People in thick gloves pull a freezer drawer by this part, which must fold flat when it isn't in use. It turns in two strap bearings on the drawer's front wall, 10 mm wide and centred 43 mm either side of the middle, with pockets 3.5 mm wide and high that need some play. The pivot axis is 1.75 mm in front of the wall and 25.5 mm above the shelf surface. A label plate, 2.4 mm thick, fills the middle out to 35 mm each side, from 7.5 to 43.5 mm high, and must stay readable. Folded, the part stays within 5.4 mm of the wall and clear of the shelf; the opening is 135 mm wide. A frosted drawer means a 100 N tug, sometimes with a single finger. It works at -80 °C; 7,000 a year.

I bend a bail from 3 mm wire, which leaves 0.5 mm of play in the bearings. Its ends turn inward 17.5 mm, pass through both straps and stop 1 mm from the label plate, which then keeps the bail centred.

The bar hangs 22 mm below the pivot. There it clears the shelf by 2 mm and the label plate by 2.5 mm. Swung out, it leaves about 20 mm in front of the label plate for gloved fingers.

At 107 mm between the legs' centres there is room for three gloved fingers, but the bar is long. One finger in the middle gives at most 100 x 107/4 = 2,675 N·mm, or about 1,010 MPa over 2.65 mm³; fingers spread over 80 mm give up to 630 MPa. So the wire is spring-hard 301 stainless, with a yield of about 1,100 MPa. Such wire cracks in tight bends, hence the 6 mm radius on its centreline. The straps are laid over the bail's ends and then welded to the wall: to enter finished straps, each end would have to spring out 12 mm, which takes the wire far past its yield. The cut ends are chamfered 0.3 mm so that no sharp edge rubs on the label plate.

CAD program (build123d, mm):

```python
"""Handle, folded down: X runs along the pivot axis, with the origin at its middle; Y points up, Z away from the drawer's front wall."""

from build123d import *

WIRE = 3
WIRE_R = 2 * WIRE  # spring-hard wire needs wider corners
HANDLE_W = 107
HANDLE_DROP = 22
HANDLE_END = 17.5

x, end = HANDLE_W / 2, HANDLE_W / 2 - HANDLE_END
with BuildPart() as handle:
    with BuildLine():
        FilletPolyline((-end, 0), (-x, 0), (-x, -HANDLE_DROP), (x, -HANDLE_DROP), (x, 0), (end, 0), radius=WIRE_R)
    with BuildSketch(Plane.YZ.offset(-end)):
        Circle(WIRE / 2)
    sweep()
    chamfer(handle.faces().filter_by(GeomType.PLANE).edges(), WIRE / 10)

result = handle.part
```
